A router's cutting head is raised by a screw that stands to the left of it, beyond a bearing block. This part connects the screw's nut to the head. Looking down, x runs from the tool's centre line and y forward from the head's front face.

1. The head's face has M6 threads at x −40 and −60, in two rows 12 apart in height. The face ends at x −67.
2. The spindle's side is at x −29.
3. The bearing block fills the space out to x −97 and forward to y −2. The part moves past it.
4. The 16 mm screw is at (−113, −6). Its nut hangs below the part with a flange 44 × 26, long side along y, and M4 screws 17 either side of the screw.
5. A switch above looks for an M6 bolt head at (−150.5, −6).
6. A fixed plate lies behind at y −35. In front, a collar 18 across, on an upright rod at (−52, 37), rises past the part; the screws' heads must clear it too.
7. Force along the screw reaches 900 N at a stall.

Needed: 200 a year.

The arm has to go round the block, so it is a thick hook, milled from a 6061 block and anodised with its threads masked.

It runs along the front from x −33, then back outside the block to y −29, with 2 clear on both sides of the corner. The back edge covers the nut's flange by 1 and stays 6 off the fixed plate. An 18 mm hole clears the screw.

The neck is 21 deep and 24 high. At the edge of the head's face, 900 N × 46 mm = 41 N m, and 41,400 / 2,016 ≈ 21 MPa. The height does most for stiffness.

Four M6 screws pass through 21 mm of metal into the head. At a stall the most loaded one sees about 1.4 kN across it, which is near what clamp friction holds; this joint is to be tested. The outer end reaches x −158.5 to carry the bolt head for the switch.

CAD program (FreeCAD, mm):

```python
"""Z nut arm. x runs from the tool's centre line, y from a plane 18 behind the head's front face, z from the part's top."""

import math
import FreeCAD as App
import Part
from FreeCAD import Vector

HOUSING = 58
SCREW_CLEAR = 18
NUT_FLANGE = (44, 26, 7)
NUT_BOLT = 17
SWITCH = 17
SWITCH_X = (HOUSING + SWITCH) / 2
CARRIAGE_T = 12
Z_RAIL_X = 77
Z_RAIL_Y = 29
Z_BLOCK_OUT = 20
Z_SCREW_X, Z_SCREW_Y = -113, CARRIAGE_T + HOUSING / 2
SLIDE_T = 12
SUPPORT_T = 12
SLIDE_REAR = SUPPORT_T / 2
SLIDE_FRONT = SLIDE_REAR + SLIDE_T
SPINDLE = 58
Z_ARM_T, Z_ARM_FRONT, Z_ARM_SCREW_X, Z_ARM_SCREW_Z = 24, 39, (-60, -40), (-6, -18)
PITCH = {3: 0.5, 4: 0.7, 5: 0.8, 6: 1, 8: 1.25, 10: 1.5}
CLEAR = {3: 3.4, 4: 4.5, 5: 5.5, 6: 6.6, 8: 9}
Y = Vector(0, 1, 0)
Z = Vector(0, 0, 1)
BOTH = (-1, 1)


def drill(part, points, along, d, depth):
    """Cuts these holes into the part that is being built."""
    for p in points:
        part = part.cut(Part.makeCylinder(d / 2, depth, p, along))
    return part


def drill_blind_tapped(part, p, along, m, depth):
    """Cuts a blind thread, its core two pitches deeper, and the drill's point."""
    core = m - PITCH[m]
    drilled = depth + 2 * PITCH[m]
    part = drill(part, [p], along, m, depth)
    part = drill(part, [p], along, core, drilled)
    point = Part.makeCone(core / 2, 0, core / 2 / math.tan(math.radians(59)), p + along * drilled, along)
    return part.cut(point)


Z_NUT_Y = Z_SCREW_Y - Z_RAIL_Y


def z_arm_outline():
    """Reaches round the left Z block to the screw."""
    inner, root, tip, back = -Z_RAIL_X - Z_BLOCK_OUT - 2, -SPINDLE / 2 - 4, Z_SCREW_X - SWITCH_X - 8, Z_NUT_Y - NUT_FLANGE[0] / 2 - 1
    # corners (x, y, radius)
    return [(root, SLIDE_FRONT, 0), (root, Z_ARM_FRONT, 0), (tip, Z_ARM_FRONT, 20), (tip, back, 12), (inner, back, 3), (inner, SLIDE_FRONT, 4.5)]


corners = z_arm_outline()
points = [Vector(x, y, 0) for x, y, radius in corners]
arm = Part.Face(Part.makePolygon(points + points[:1])).extrude(Z * -Z_ARM_T)
for x, y, radius in corners:
    if radius:
        middle = Vector(x, y, -Z_ARM_T / 2)
        arm = arm.makeFillet(radius, [e for e in arm.Edges if e.CenterOfMass.distanceToPoint(middle) < 1e-3])

arm = drill(arm, [Vector(Z_SCREW_X, Z_NUT_Y, 0)], Z * -1, SCREW_CLEAR, Z_ARM_T)
arm = drill(arm, [Vector(Z_SCREW_X, Z_NUT_Y + side * NUT_BOLT, 0) for side in BOTH], Z * -1, 4, Z_ARM_T)
arm = drill_blind_tapped(arm, Vector(Z_SCREW_X - SWITCH_X, Z_NUT_Y, 0), Z * -1, 6, 14)
arm = drill(arm, [Vector(x, Z_ARM_FRONT, z) for x in Z_ARM_SCREW_X for z in Z_ARM_SCREW_Z], Y * -1, CLEAR[6], Z_ARM_FRONT - SLIDE_FRONT)

result = arm
Part.show(result)
```
